A copper switch blade turns on this pivot beside a brass post. Current passes straight from blade to post, so the two must stay pressed together for 10,000 operations.

- Post: 3 mm thick, with a 3.1 mm hole. The pivot must be fast in it.
- Blade: 2 mm thick, with a 4.3 mm hole, swinging 56°.
- Spring washer: 4.3 mm bore, 9 mm outside. It gives 40 N when held 0.7 mm high, and sits on the blade's free side.
- The end of a fuse lies 7.6 mm from the pivot's axis, on the washer's side.
- Fitting the pivot must not clamp the blade or change the washer's force.
- Quantity: 60,000 a year.

The washer's force depends on its height, so the pivot must fix that height however hard it is set. A shoulder does it. It is 4 mm across and 2.7 long: 2 for the blade and 0.7 for the washer. It seats on the post, and only the 3 mm tenon beyond it is riveted, to a tail 4.5 mm across and 1 high.

The head is 8.5 mm across, which covers nearly all of the 9 mm washer and stays 3.3 mm clear of the fuse's end. It is 1.5 mm thick, with its edge broken by 0.4.

I cold head it in C10C steel, soft enough to rivet without cracking, and zinc plate it. Steel is no drawback here, because the current goes from face to face and not through the pivot.

The model, in CadQuery:

```python
"""Pivot rivet. Its shoulder leaves room for the wave washer that presses the blade on its post."""

import cadquery as cq

EDGE_BREAK = 0.4
BRASS_T = 3
PIVOT_D = 4
PIVOT_TENON_D = 3
PIVOT_HEAD_D = 8.5
PIVOT_HEAD_T = 1.5
WAVE_GAP = 0.7
BLADE_T = 2


def rivet_tail(d, grip, riveted):
    """A tenon from z = 0 downward, and its end before or after riveting."""
    radius, height = (0.75 * d, d / 3) if riveted else (d / 2, 0.75 * d)
    return (
        cq.Workplane("XY")
        .circle(d / 2)
        .extrude(-grip)
        .faces("<Z")
        .workplane()
        .circle(radius)
        .extrude(height)
    )


riveted = True

rivet = (
    cq.Workplane("XY")
    .circle(PIVOT_D / 2)
    .extrude(BLADE_T + WAVE_GAP)
    .faces(">Z")
    .workplane()
    .circle(PIVOT_HEAD_D / 2)
    .extrude(PIVOT_HEAD_T)
    .faces(">Z")
    .edges()
    .chamfer(EDGE_BREAK)
    .union(rivet_tail(PIVOT_TENON_D, BRASS_T, riveted))
)

result = rivet
```
